A servo motor drives a ball screw in line, at the end of a 140 mm wide channel-shaped base. This part joins motor and base. Datum: the base's end face, underside and centre plane.

- Screw axis 31 mm up, on centre. The screw starts 13 mm inside the base.
- Motor: 60 mm square flange, pilot 50 × 3 mm, four 5.5 mm holes on a 70 mm circle, shaft 30 mm long. Shaft and screw ends stand 1 mm apart.
- The coupling, 34 mm in diameter, passes through and accepts 0.2 mm offset.
- Base end: M5 threads at (±57, 6.5) and (±40, 13.5); 5 mm dowels at (±29, 12), standing out 5 mm.
- A cover rests 61 mm up, with M4 screws at ±25, 4.5 mm outside the base's end.
- A sensor-cable clip needs an M3 thread on one side.
- Peak torque 3.8 N m. Indoors.
- 500 a year.

Alignment decides this part: the coupling forgives only 0.2 mm. I mill it from 6061 plate and cut the 50 mm pilot bore, the dowel holes and the outline in one set-up. One dowel hole is round and the other a slot, so dowel spacing cannot force the seat sideways.

The thickness follows from the shafts. The screw starts 13 mm inside the base and the motor shaft is 30 mm long; 18 mm of plate leaves the 1 mm between them. The pilot bore is 3.5 mm deep for the 3 mm pilot, then narrows to 36 mm, which clears the coupling by 1 mm all round.

Torque is no problem: 3.8 N m on four screws at 35 mm radius is 27 N each. The M5 screws to the base are sunk 7 mm and lie outside the motor's flange, so they can be reached with the motor on. The outline follows the base up to 35 mm, then slopes in to a flat top at 61 mm, where the cover's M4 threads are.

CAD program (CadQuery, mm):

```python
"""X motor seat: x runs from the motor's face toward the base, whose end face lies at x = 18; y across from the centre plane, z up from the underside."""

import math
import cadquery as cq

AXIS_H = 31  # screw above the base's underside
EDGE = 0.5
DOWEL_D = 5
DOWEL_SLOT_PLAY, DOWEL_FLOAT = 0.02, 0.3  # a dowel's slot: its play across, and its room each way along
MOTOR_CIRCLE = 70
PILOT_D = 50
PILOT_L = 3
SEAT_BORE = 36
COVER_T = 4
LIP_DROP = 9
LIP_T = 2
SEAT_CLIP_H = 13.5

half, shoulder_h, height = 70, 35, 65
start = 18
cover_half, crown_half, cover_start, cover_screw_x, cover_screw_y = 56.5, 34, 2, 11.5, 25  # the motor's flange lies outside the cover
seat_thread, seat_sink, seat_screws = 5, 7, ((-57, 6.5), (-40, 13.5), (40, 13.5), (57, 6.5))
seat_dowels = ((-29, 12), (29, 12))

PITCH = {3: 0.5, 4: 0.7, 5: 0.8, 6: 1}
CLEARANCE = {3: 3.4, 4: 4.5, 5: 5.5, 6: 6.6}
COUNTERBORE = {3: 6, 4: 8, 5: 10, 6: 11}
THREAD_L = {3: 6, 4: 7.5, 5: 8.2, 6: 11.5}
RUNOUT = 2
BOTH = (-1, 1)


def tapped(body, plane, spots, d):
    """Blind threads at spots on a plane that faces out of the body."""
    return (
        body.copyWorkplane(cq.Workplane(plane))
        .pushPoints(spots)
        .hole(d, THREAD_L[d])
        .copyWorkplane(cq.Workplane(plane))
        .pushPoints(spots)
        .hole(d - PITCH[d], THREAD_L[d] + RUNOUT * PITCH[d])
    )


right = [
    (half, 0),
    (half, shoulder_h),
    (cover_half - LIP_T - EDGE, height - LIP_DROP),
    (crown_half + 3, height - COVER_T),
]
outline = right + [(-y, z) for y, z in reversed(right)]

# The motor's face looks along -x; its plane takes spots as (z, y).
motor_face = cq.Plane.named("ZY")
top = cq.Plane.named("XY", origin=(0, 0, height - COVER_T))
side = cq.Plane.named("XZ", origin=(0, -half, 0))

body = cq.Workplane("YZ").polyline(outline).close().extrude(start).edges("|X").fillet(2)

# H7, for the motor's pilot
body = (
    body.copyWorkplane(cq.Workplane(motor_face))
    .pushPoints([(AXIS_H, 0)])
    .cboreHole(SEAT_BORE, PILOT_D, PILOT_L + EDGE)
)
body = body.faces("<X").edges(cq.selectors.RadiusNthSelector(-1)).chamfer(EDGE)

# base
body = (
    body.copyWorkplane(cq.Workplane(motor_face))
    .pushPoints([(z, y) for y, z in seat_screws])
    .cboreHole(CLEARANCE[seat_thread], COUNTERBORE[seat_thread], seat_sink)
)

# For a pair of dowels: the reamed hole places the piece, and the slot, which points at the hole, keeps it from turning.
(hole_y, hole_z), (slot_y, slot_z) = seat_dowels
slot_w = DOWEL_D + DOWEL_SLOT_PLAY
body = (
    body.copyWorkplane(cq.Workplane(motor_face))
    .pushPoints([(hole_z, hole_y)])
    .hole(DOWEL_D)
    .copyWorkplane(cq.Workplane(motor_face))
    .pushPoints([(slot_z, slot_y)])
    .slot2D(2 * DOWEL_FLOAT + slot_w, slot_w, 90)
    .cutThruAll()
)

# cover, motor and clip
reach = MOTOR_CIRCLE / 2 * math.cos(math.radians(45))
body = tapped(body, top, [(cover_start + cover_screw_x, s * cover_screw_y) for s in BOTH], 4)
body = tapped(body, motor_face, [(AXIS_H + b * reach, a * reach) for a in BOTH for b in BOTH], 5)
body = tapped(body, side, [(start / 2, SEAT_CLIP_H)], 3)

result = body
```
